Please design the lengthwise bearer for the load deck of a small tracked chassis. Two lie side by side, 320 apart.

Take the rear face of the front crossmember as zero; the bearer is welded against it. Its rear end rests on a 3 mm pad on top of the rear crossmember, a 35 mm square tube centred 325 behind zero. The pad's top is 20 below the deck. The deck lies directly on the bearer, flush with the front crossmember. A 3 mm plate closes the tail, and its outer face lines up with the rear crossmember's rear face, at 342.5.

The payload is 1,000 N, and a builder may put all of it on one bearer at mid-span. It lives outdoors and is painted after welding. Yearly need: 200.

Pad and deck leave exactly 20 mm of height, so strength has to come from width. I lay a 40 × 20 × 2 rectangular tube in S235 on its broad side, which also gives the deck a 32 mm flat between the rounded corners.

With 1,000 N in the middle of a 325 mm span the moment is 81 N m. The section modulus this way up is about 1,340 mm³, so the stress is near 60 MPa, a quarter of yield. A solid flat would be stronger than needed and far heavier.

The tube is sawn square at 339.5 mm, so that the 3 mm tail plate ends at 342.5. The only other work is a 5 mm hole through the lower wall at mid-length. Both ends are welded shut, so the tube needs it as a vent, and later as a drain.

The model, in OpenSCAD:

```openscad
// Stringer.

$fn = 96;

ROAD_FIRST = -196;
ROAD_STEP = 157;
ROAD_X = [for (k = [0:2]) ROAD_FIRST + k * ROAD_STEP];
TUBE_W = 20;                            // the bearer's tube, which lies on its broad side
TUBE_H = 40;
TUBE_WALL = 2;
TUBE_R = 4;
CROSS = 35;
PLATE_T = 3;
VENT_D = 5;
FRONT_X = (ROAD_X[0] + ROAD_X[1]) / 2;  // middles of the crossmembers, on the chassis's own scale, where the bearer's front end is at -100
REAR_X = 225;
TAIL_X = REAR_X + CROSS / 2;
STRINGER_X = FRONT_X + CROSS / 2;
STRINGER_L = TAIL_X - PLATE_T - STRINGER_X;

module rounded_rectangle(w, h, r) {
    offset(r = r)
        square([w - 2 * r, h - 2 * r], center = true);
}

module tube_section(w, h, wall, r) {
    difference() {
        rounded_rectangle(w, h, r);
        rounded_rectangle(w - 2 * wall, h - 2 * wall, r - wall);
    }
}

module stringer() {
    difference() {
        rotate([90, 0, 90])
            linear_extrude(height = STRINGER_L)
                tube_section(TUBE_H, TUBE_W, TUBE_WALL, TUBE_R);

        // weld vent and drain
        translate([STRINGER_L / 2, 0, -TUBE_W])
            cylinder(h = TUBE_W, d = VENT_D);
    }
}

stringer();
```
